This plate is the floor of a palm-sized two-wheel teaching robot; drives, caster, batteries and switch all fix to it. 1,500 a year, used indoors. Learners should see through it.

Datum: middle of the axle, x rearward, y right, in mm.
- Two servo brackets stand on it. Their tabs, 29 × 5 and 2.8 deep, centre on (-5.35, ±17.8); 2 mm screws enter them from below at (23, ±17.8).
- Bracket legs, x 28 to 32 and |y| 15.3 to 20.3, must hang past it freely.
- M4 bolts: (-38.2, ±19.7). Caster, M3: (-42, 0).
- Battery holder below, M2: (-20.3, 0) and (6.7, 0).
- Slide switch below, M2: (30.5, -4) and (30.5, 11). Its 3 × 3 knob rises at (30.5, 3.5) and travels 3 along y.
- Two 1.1 mm wires rise near (26.5, -9.5).
- Wheels start at |y| = 30.
- The caster can push up with 24 N.

Everything here is a hole or an edge in one plane, and the plate must be clear, so I laser-cut it from acrylic sheet with no tooling. Sheet of 3 mm hides the 2.8 mm tabs.

Taking 24 N at the caster, 22 mm ahead of the slots' front ends, the stress across the roughly 40 mm of plate left there is 24 × 22 ÷ (40 × 3²/6) = 9 MPa, even if the brackets don't help.

The slots are 29.3 × 5.5, with 0.3 of play along and 0.5 across for the tolerance on the brackets' thickness. Small round reliefs let the tabs' square corners seat.

At 54 wide, the plate stays 3 clear of each wheel. Its full width ends at x = 26, ahead of the legs. From there a 29.8 wide tongue runs back between them, 0.4 clear on each side, to carry the switch. The knob's opening is 3.8 × 6.8, and one 4 mm hole passes both wires.

CAD program (CadQuery, mm):

```python
"""Lower plate, in the brief's x and y; z = 0 is its underside, 9.25 below the axle."""

import cadquery as cq

WHEEL_Y = 30
HUB_BOSS_END = 1.6
SERVO_L = 22.5
SERVO_NOSE = 5.9
EAR_Z = 15.9
SPLINE_TOP = 29.9
SPLINE_GRIP = 2.7
SERVO_MID = SERVO_NOSE - SERVO_L / 2
SERVO_Y = WHEEL_Y + HUB_BOSS_END + SPLINE_GRIP - SPLINE_TOP
M4_HOLE, M3_HOLE, M2_HOLE = 4.3, 3.2, 2.2
FRONT = -48.5
WIDTH = 54
FRONT_R = 7
BOLT_FRONT_X = -38.2
BOLT_Y = 19.7
FRONT_BOLTS = [(BOLT_FRONT_X, -BOLT_Y), (BOLT_FRONT_X, BOLT_Y)]
PLATE_T, CORNER_R = 3, 1.5
LOWER_REAR, TONGUE_END, SKID_PLAY = 26, 35.5, 0.4  # the tongue between the bracket legs carries the switch
TAB_PLAY, SLOT_PLAY, RELIEF_R = 0.3, 0.5, 0.5  # along and across the slots; the second takes the tolerance on the brackets' thickness
WIRE_HOLE_X, WIRE_HOLE_Y, WIRE_HOLE_D = 26.5, -9.5, 4  # for the battery's leads
BRACKET_T = 5
BRACKET_TAB = 29
FOOT_SCREW_X = 23
BRACKET_Y = SERVO_Y + EAR_Z - BRACKET_T / 2
FOOT_SCREWS = [(FOOT_SCREW_X, side * BRACKET_Y) for side in (-1, 1)]
CASTER_X = -42
HOLDER_FRONT = -33.3
HOLDER_L = 53
HOLDER_SCREW_PITCH = 27
HOLDER_X = HOLDER_FRONT + HOLDER_L / 2
HOLDER_SCREWS = [(HOLDER_X + side * HOLDER_SCREW_PITCH / 2, 0) for side in (-1, 1)]
SWITCH_X, SWITCH_Y, SWITCH_PITCH, SWITCH_TRAVEL = 30.5, 3.5, 15, 3
KNOB = 3
SWITCH_SCREWS = [(SWITCH_X, SWITCH_Y + side * SWITCH_PITCH / 2) for side in (-1, 1)]
PITCH = 2.54


def row(count, centre=(0, 0), along="y", pitch=PITCH):
    """Evenly spaced points about a centre."""
    steps = [(k - (count - 1) / 2) * pitch for k in range(count)]
    return [(centre[0] + s, centre[1]) if along == "x" else (centre[0], centre[1] + s) for s in steps]


half, tongue = WIDTH / 2, BRACKET_Y - BRACKET_T / 2 - SKID_PLAY
slot_l, slot_w = BRACKET_TAB + TAB_PLAY, BRACKET_T + SLOT_PLAY
slots = row(2, (SERVO_MID, 0), pitch=2 * BRACKET_Y)
reliefs = [
    (x + i * (slot_l - RELIEF_R) / 2, y + j * (slot_w - RELIEF_R) / 2)
    for x, y in slots
    for i in (-1, 1)
    for j in (-1, 1)
]

plate = (
    cq.Workplane("XY")
    .polyline([(FRONT, -half), (LOWER_REAR, -half), (LOWER_REAR, -tongue), (TONGUE_END, -tongue), (TONGUE_END, tongue),
               (LOWER_REAR, tongue), (LOWER_REAR, half), (FRONT, half)])
    .close()
    .extrude(PLATE_T)
)
plate = plate.edges("|Z").edges("not <X").fillet(CORNER_R)
plate = plate.edges("|Z").edges("<X").fillet(FRONT_R)

plate = (
    plate.faces(">Z")
    .workplane(origin=(0, 0, 0))
    # slots for the brackets' tabs, with corner reliefs
    .pushPoints(slots)
    .rect(slot_l, slot_w)
    .cutThruAll()
    .pushPoints(reliefs)
    .hole(2 * RELIEF_R)
    .pushPoints(FRONT_BOLTS)
    .hole(M4_HOLE)
    .pushPoints([(CASTER_X, 0)])
    .hole(M3_HOLE)
    .pushPoints(HOLDER_SCREWS + SWITCH_SCREWS + FOOT_SCREWS)
    .hole(M2_HOLE)
    .pushPoints([(WIRE_HOLE_X, WIRE_HOLE_Y)])
    .hole(WIRE_HOLE_D)
)

knob_slot = (
    cq.Workplane("XY")
    .center(SWITCH_X, SWITCH_Y)
    .rect(KNOB + 0.8, KNOB + SWITCH_TRAVEL + 0.8)
    .extrude(PLATE_T)
    .edges("|Z")
    .fillet(RELIEF_R)
)

result = plate.cut(knob_slot)
```
